First reduction wheel of a micro servo, driven by the motor's own pinion at 31,000 rpm. Heights are from the floor of the well that it runs in.

- Motor pinion: 10 teeth, module 0.15, 20°, profile shift +0.4, at heights 0.1 to 1.7, axis 4.875 mm away. The ratio is 5.5.
- Motor torque: 2.1 mN m stalled.
- The wheel drives a steel pinion on the same axis: 8 teeth, module 0.3, shift +0.5, its end at height 1.65. Over its lowest 1.7 mm the teeth are turned down to 2.75 mm; the last 0.1 is a plain 1.9 mm collar.
- A fixed stump, 3 mm across, stands in the well's middle up to height 1.6.
- The well is 8.65 mm wide. Another wheel passes overhead at height 4.05.
- Greased; quiet running is welcome.
- The shop's finest hob is module 0.3.
- Yearly need: 1,500.

Module 0.15 is too fine for the shop's hob, so the wheel is moulded, in acetal, which runs well against a steel pinion. The ratio gives 55 teeth. A shift of -0.4 balances the pinion's +0.4 and keeps the centres at 4.875 mm; the tips then measure 8.43 mm, 0.11 mm clear of the well.

The tooth force is 2.1 mN m / 0.75 mm = 2.8 N. Over a face of 1.3 mm, with a form factor of 3, the roots see about 43 MPa, which acetal bears at stall with little to spare.

The stump stands where a plain hub would be, so the wheel is a cup: a hollow of 5.8 mm goes round the stump, and a 1 mm web above it carries a 4.6 mm hub. The web is 7.4 mm across, inside the tooth roots, and so passes the motor pinion's end.

The hub's bore copies the steel pinion's turned-down teeth over 1.6 mm, slightly tight. They act as keys, so the torque doesn't rest on a plastic press fit alone. Fillets of 0.3 mm ease the web's corners.

The part in CadQuery (millimetres):

```python
"""First wheel. A cup: its teeth hang down round the stump, and its hub is keyed on the pinion's teeth.

Z = 0 is the wheel's lower face, 0.25 above the well's floor. The gears' low and high and FIRST_HUB_TOP count from 15.4 below that floor.
"""

import math
import cadquery as cq

LEAD_IN = 0.3


class Gear:
    def __init__(self, module, teeth, shift, low, high, topped=0):
        self.module = module
        self.teeth = teeth
        self.shift = shift
        self.low = low
        self.high = high
        self.topped = topped  # modules taken off a pinion's tips, which leaves them a land of a quarter module

    @property
    def tip_d(self):
        return self.module * (self.teeth + 2 + 2 * (self.shift - self.topped))

    @property
    def root_d(self):
        return self.module * (self.teeth - 2.5 + 2 * self.shift)

    @property
    def width(self):
        return self.high - self.low


PRESSURE_ANGLE = 20
FIRST_WHEEL = Gear(0.15, 55, -0.4, 15.65, 16.95)
FIRST_PINION = Gear(0.3, 8, 0.5, 17.05, 20.55, topped=0.1)
THRUST_L = 0.1  # a plain collar at each end keeps a pinion's teeth off what it runs against
FIRST_BORE = 2.7
PLASTIC_PRESS = 0.05
CUP_D, FIRST_WEB_D, FIRST_WEB_T, FIRST_HUB_D, FIRST_HUB_TOP, FIRST_FILLET, KEY_RELIEF = 5.8, 7.4, 1, 4.6, 18.75, 0.3, 0.2


def polar(radius, angle):
    return radius * math.cos(math.radians(angle)), radius * math.sin(math.radians(angle))


def cylinder(diameter, length):
    return cq.Workplane("XY").circle(diameter / 2).extrude(length)


def toothed(gear, backlash):
    """The outline of a spur gear, with a tooth on +X."""
    pressure = math.radians(PRESSURE_ANGLE)
    pitch_r = gear.module * gear.teeth / 2
    base_r, root_r, tip_r = pitch_r * math.cos(pressure), gear.root_d / 2, gear.tip_d / 2
    thickness = gear.module * (math.pi / 2 + 2 * gear.shift * math.tan(pressure)) - backlash

    def half_angle(r):
        roll = math.acos(min(base_r / r, 1))
        return math.degrees(thickness / 2 / pitch_r + math.tan(pressure) - pressure - math.tan(roll) + roll)

    foot_r, step, arcs = max(base_r, root_r), 360 / gear.teeth, 2 if gear.teeth < 17 else 1
    first, last = (math.sqrt(r * r - base_r * base_r) for r in (foot_r, tip_r))
    radii = [root_r, *(math.hypot(base_r, first + (last - first) * k / (2 * arcs)) for k in range(2 * arcs + 1))]
    outline = cq.Workplane("XY").moveTo(*polar(root_r, -half_angle(root_r)))
    for middle in (k * step for k in range(gear.teeth)):
        rising, falling = ([polar(r, middle + side * half_angle(r)) for r in radii] for side in (-1, 1))
        if foot_r > root_r:
            outline = outline.lineTo(*rising[1])
        for k in range(arcs):
            outline = outline.threePointArc(rising[2 * k + 2], rising[2 * k + 3])
        outline = outline.threePointArc(polar(tip_r, middle), falling[-1])
        for k in reversed(range(arcs)):
            outline = outline.threePointArc(falling[2 * k + 2], falling[2 * k + 1])
        if foot_r > root_r:
            outline = outline.lineTo(*falling[0])
        outline = outline.threePointArc(polar(root_r, middle + step / 2), polar(root_r, middle + step - half_angle(root_r)))
    return outline.close()


CUP_H = FIRST_PINION.low + THRUST_L - FIRST_WHEEL.low

height = FIRST_HUB_TOP - FIRST_WHEEL.low
wheel = (
    toothed(FIRST_WHEEL, backlash=0.03)
    .extrude(FIRST_WHEEL.width)
    .union(cylinder(FIRST_WEB_D, CUP_H + FIRST_WEB_T))
    .union(cylinder(FIRST_HUB_D, height))
    .cut(cylinder(CUP_D, CUP_H))
)
rounds = ((CUP_D / 2, CUP_H), (FIRST_HUB_D / 2, CUP_H + FIRST_WEB_T))
wheel = (
    wheel.edges("%CIRCLE")
    .filter(lambda e: any(abs(e.radius() - r) < 0.01 and abs(e.Center().z - z) < 0.01 for r, z in rounds))
    .fillet(FIRST_FILLET)
)
key = (
    toothed(FIRST_PINION, backlash=PLASTIC_PRESS)
    .extrude(height)
    .intersect(cylinder(FIRST_BORE, height))
    .union(cylinder(FIRST_PINION.root_d + KEY_RELIEF, height))
)
lead_in = cq.Solid.makeCone(
    FIRST_BORE / 2 - LEAD_IN, FIRST_BORE / 2 + 0.1, LEAD_IN + 0.1, pnt=cq.Vector(0, 0, height - LEAD_IN - 0.1)
)

result = wheel.cut(key).cut(cq.Workplane(obj=lead_in))
```
